The rover's two cameras ride on a tilting head 1.6 m up and need a housing against glare, falling sand and knocks. We make one.

Datum: the middle of the tilt bracket's flat top, which is 40 mm deep. Two M6 screws come up through it, 10 mm behind the datum and 18 mm to either side. They go on through your floor into the block that carries the cameras, so your floor is clamped between.

Lens axes are 135 mm either side and 65.5 mm up. The lenses are 26 mm in diameter and end 20 mm ahead of the datum. The camera bodies reach 58 mm back and 85.5 mm up; their cables plug in from behind.

Flat end sheets will be welded on to close the sides, 480 mm apart overall. The tilt drive gives 3 N m for the whole head, so keep the weight down.

Cables come from behind, so the rear stays open, and floor, front face and roof can be one folded strip, with a peak welded to the face. The hood is 1.5 mm 5052, which folds and welds well, laser-cut and bent, then anodised after the peak and the end sheets are welded on. It weighs about 0.54 kg. Even 0.1 m from the tilt axis that is 0.53 N m, under a fifth of what the drive has.

The strip is 477 mm long, which leaves room for a 1.5 mm sheet at each end. The front face stands 20 mm ahead of the datum, level with the lens tips, so the edges of its holes stay out of the picture. Its two 30 mm holes leave 2 mm around each lens.

But a face level with the lens tips casts no shade on them, and alone it would do nothing against glare. So the hood has a peak: a 1.5 mm strip, 477 mm long and 25 mm deep, welded across the face with its underside 85 mm up. That keeps sun from more than 37° above the lens axis off the middle of each lens, for 0.05 kg of the hood's weight. Try it in card first, to see that it stays out of the picture.

From the face, 88 mm high, the roof rises in two facets to 138 mm at the rear, well clear of the camera bodies. Two 6.6 mm holes in the floor pass the clamping screws.

The part in CadQuery (millimetres):

```python
"""Camera hood. Floor, face with a peak over the lenses, and a roof that rises in two facets to a point at the open rear."""

import cadquery as cq

SKIN = 1.5
HOOD_W, HOOD_H, HOOD_REAR, HOOD_BROW, HOOD_NOSE, HOOD_FACE = 480, 138, -58, (-20, 122), 20, 88
PEAK_L, PEAK_Z = 25, 85  # reach ahead of the face, height of the underside
RISER_SEAT = 34
CAMERA_BAR = (320, 40, 10)
BASELINE = 270
CAMERA = (32, 44, 40)
LENS_D = 26
CLEAR = {3: 3.4, 4: 4.5, 5: 5.5, 6: 6.6, 8: 9, 12: 13}


def beside(line, d):
    """The corners of a line (x, z) moved sideways by d, positive to the left."""
    points = [cq.Vector(*p) for p in line]
    normals = [cq.Vector(a.y - b.y, b.x - a.x).normalized() for a, b in zip(points, points[1:])]
    pairs = zip(points, normals[:1] + normals, normals + normals[-1:])
    return [(p + (m + n) * (d / (1 + m.dot(n)))).toTuple()[:2] for p, m, n in pairs]


def fold(line, t, width):
    """Folded sheet: its middle line (x, z), thickness (also the inside bend radius) and width along y."""
    outside, inside = beside(line, t / 2), beside(line, -t / 2)
    sheet = cq.Workplane("XZ").polyline(outside + inside[::-1]).close().extrude(width / 2, both=True)
    for corners, radius in ((outside, 2 * t), (inside, t)):
        bends = [sheet.edges(cq.selectors.NearestToPointSelector((x, 0, z))).val() for x, z in corners[1:-1]]
        sheet = sheet.newObject(bends).fillet(radius)
    return sheet


RISER_SCREW_X = 18
RISER_Y = -10
HOOD = [(HOOD_REAR, HOOD_H), HOOD_BROW, (HOOD_NOSE, HOOD_FACE), (HOOD_NOSE, SKIN / 2), (HOOD_REAR, SKIN / 2)]
INNER_W = HOOD_W - 2 * SKIN
LENS_Z = SKIN + RISER_SEAT + CAMERA_BAR[2] + CAMERA[2] / 2

# the peak, welded across the face, shades the lenses
peak = cq.Workplane("XY", origin=(HOOD_NOSE, 0, PEAK_Z)).box(SKIN / 2 + PEAK_L, INNER_W, SKIN, centered=(False, True, False))

lenses = (
    cq.Workplane("YZ", origin=(HOOD_NOSE + SKIN, 0, LENS_Z))
    .rarray(BASELINE, 1, 2, 1)
    .circle((LENS_D + 4) / 2)
    .extrude(-2 * SKIN)
)
riser = (
    cq.Workplane("XY", origin=(RISER_Y, 0, 0))
    .rarray(1, 2 * RISER_SCREW_X, 1, 2)
    .circle(CLEAR[6] / 2)
    .extrude(SKIN)
)

hood = fold(HOOD, SKIN, INNER_W).union(peak).cut(lenses).cut(riser)

result = hood
```
